Eighty a year of these casings hold together the fibre insulation of a tubular electric heater whose winding runs at up to 1,300 °C. The insulation is a cylinder of 378 mm diameter, and flat end plates stand 1,800 mm apart and carry the casing; winding and fibre weigh up to 60 kg. From mid-length, four live terminals of 16 mm diameter come out radially on one side at ±480 and ±720 mm, and three thermocouple sheaths of 6 mm on the opposite side at 0 and ±600 mm. A flat terminal board stands 194 mm from the axis. The casing is earthed.

The casing has to wrap the fibre closely, bridge the two end plates and let seven things pass without touching. I make it from 304 sheet, laser cut flat with its holes, rolled to 380 mm outside and 378 inside, and seam welded. Stainless steel needs no paint, which the heat could bake off.

A thickness of 1 mm is plenty once the sheet is a closed tube. Sixty kilograms spread over 1.8 m give 590 × 1.8 / 8 = 133 N·m. The section modulus is about 113,000 mm³, so the stress is near 1 MPa.

The terminal holes are 46 mm, which keeps 15 mm of air between the live bars and the earthed metal. The thermocouple holes are 14 mm, 4 mm clear all round the sheaths. With a radius of 190 mm the casing stays 4 mm off the terminal board.

CAD program (OpenSCAD, mm):

```openscad
// Heater shell.

$fn = 360;

HEATER_D = 380;
HEATER_L = 1800;
SHELL_T = 1;
INSULATION_D = HEATER_D - 2 * SHELL_T;
COIL_PITCH = 20;
END_TURNS = 12;
MIDDLE_TURNS = 48;
ZONE_HALF = MIDDLE_TURNS * COIL_PITCH / 2;
COIL_HALF = (MIDDLE_TURNS / 2 + END_TURNS) * COIL_PITCH;
TAP_XS = [-COIL_HALF, -ZONE_HALF, ZONE_HALF, COIL_HALF];
SPIKE_XS = [-600, 0, 600];
TAP_WAY = 46;
SPIKE_WAY = 14;
eps = 0.1;

module shell() {
    difference() {
        rotate([0, 90, 0])
            cylinder(d = HEATER_D, h = HEATER_L, center = true);
        rotate([0, 90, 0])
            cylinder(d = INSULATION_D, h = HEATER_L + 2 * eps, center = true);
        for (x = TAP_XS)
            translate([x, 0, 0])
                rotate([-90, 0, 0])
                    cylinder(d = TAP_WAY, h = HEATER_D);
        for (x = SPIKE_XS)
            translate([x, 0, 0])
                rotate([90, 0, 0])
                    cylinder(d = SPIKE_WAY, h = HEATER_D);
    }
}

shell();
```
